- Finger knob that sets thread tension by pressing a spring down along a fixed M5 x 0.8 stud.
- Datum: the top face of the washer that the knob pushes on, z up.
- The washer is 13.5 mm across and doesn't turn. It has two pips, 0.3 mm high, 1.2 mm wide at the root, 4.6 mm from the axis; they must click twelve times a turn.
- Below it, the spring is 12.6 mm across and should be mostly hidden.
- At the tightest setting a 16 mm cup has its rim at z -9.4, and the stud's tip stands at z 10.6.
- Travel 5.6 mm, adjusted many times a day.
- Up to 100 N sideways when fabric catches it.
- 20,000 a year.

Daily turning would wear a plastic thread, so the knob is ABS with a brass M5 insert melted into a 6.4 mm hole. The hole is 8 mm deep for a 6.7 mm insert.

The insert's boss is 11 mm across, and its lower face pushes on the washer. Twelve notches there, 0.4 mm deep with 45° sides, take the pips.

The skirt reaches 9.1 mm below that face. It hides most of the spring: the gap above the cup is 5.9 mm at the lightest setting and 0.3 mm at the tightest. There the stud's tip stands 0.7 mm above the knob's top, so a 5.3 mm hole with a dimple lets it through.

The outside is 20.6 mm across and 19 mm high, with thirty ribs for grip. A 2° taper lets the ribs leave an injection mould along the pull, with no slides. The skirt is cored to a wall of 1.9 mm at the ribs and 1.4 mm between them, to avoid sink marks.

The part in build123d (millimetres):

```python
"""Knob. Here z 0 is the skirt's lower edge; the brief's datum, the washer's top face, is at z 9.1."""

from build123d import *

DRAFT = 1
ROOT_R = 0.6
STUD_HOLE = 5.3
PIP_X, PIP_D, PIP_H, CLICKS = 4.6, 0.6, 0.3, 12  # two pips on the stop washer click into notches in the knob
KNOB_D = 20.6
KNOB_H = 19
KNOB_TAPER = 2
KNOB_EDGE_R = 1.5
RIBS, RIB_R, RIB_H, DIMPLE_D = 30, 1, 0.5, 8
KNOB_WALL, KNOB_BOSS_D, KNOB_BOSS_L = 1.9, 11, 8
INSERT_D = 6.4
KNOB_SEAT = KNOB_H - KNOB_WALL - KNOB_BOSS_L


def knob_form(inset, height):
    with BuildPart() as part:
        with BuildSketch():
            Circle(KNOB_D / 2 - inset)
        extrude(amount=height, taper=KNOB_TAPER)
    return part.part


blank = knob_form(-0.1, KNOB_H)
with BuildPart() as part:
    add(knob_form(RIB_H, KNOB_H))
    with PolarLocations(KNOB_D / 2 - RIB_R, RIBS), Locations(Rot(Y=-KNOB_TAPER)):
        Cylinder(RIB_R, 3 * KNOB_H)
    add(blank.fillet(KNOB_EDGE_R, [blank.edges().sort_by(Axis.Z)[-1]]), mode=Mode.INTERSECT)
    # Cored skirt and the boss for the M5 insert
    add(knob_form(KNOB_WALL, KNOB_H - KNOB_WALL), mode=Mode.SUBTRACT)
    with BuildSketch(Plane.XY.offset(KNOB_H - KNOB_WALL)):
        Circle(KNOB_BOSS_D / 2)
    extrude(amount=-KNOB_BOSS_L, taper=DRAFT)
    fillet(part.edges().filter_by(GeomType.CIRCLE).filter_by_position(Axis.Z, KNOB_H - KNOB_WALL - 0.01, KNOB_H - KNOB_WALL + 0.01), ROOT_R)
    with BuildSketch(Plane.XY.offset(KNOB_SEAT)):
        Circle(INSERT_D / 2)
    extrude(amount=KNOB_BOSS_L, taper=DRAFT / 2, mode=Mode.SUBTRACT)
    # Notches for the stop washer's pips
    with BuildSketch(Plane.XY.offset(KNOB_SEAT)), PolarLocations(PIP_X, CLICKS):
        Rectangle(KNOB_BOSS_D / 3, PIP_D + 2 * PIP_H + 0.1)
    extrude(amount=PIP_H + 0.1, taper=45, mode=Mode.SUBTRACT)
    with Locations((0, 0, KNOB_H)):
        CounterSinkHole(STUD_HOLE / 2, DIMPLE_D / 2, counter_sink_angle=110)

result = part.part
```
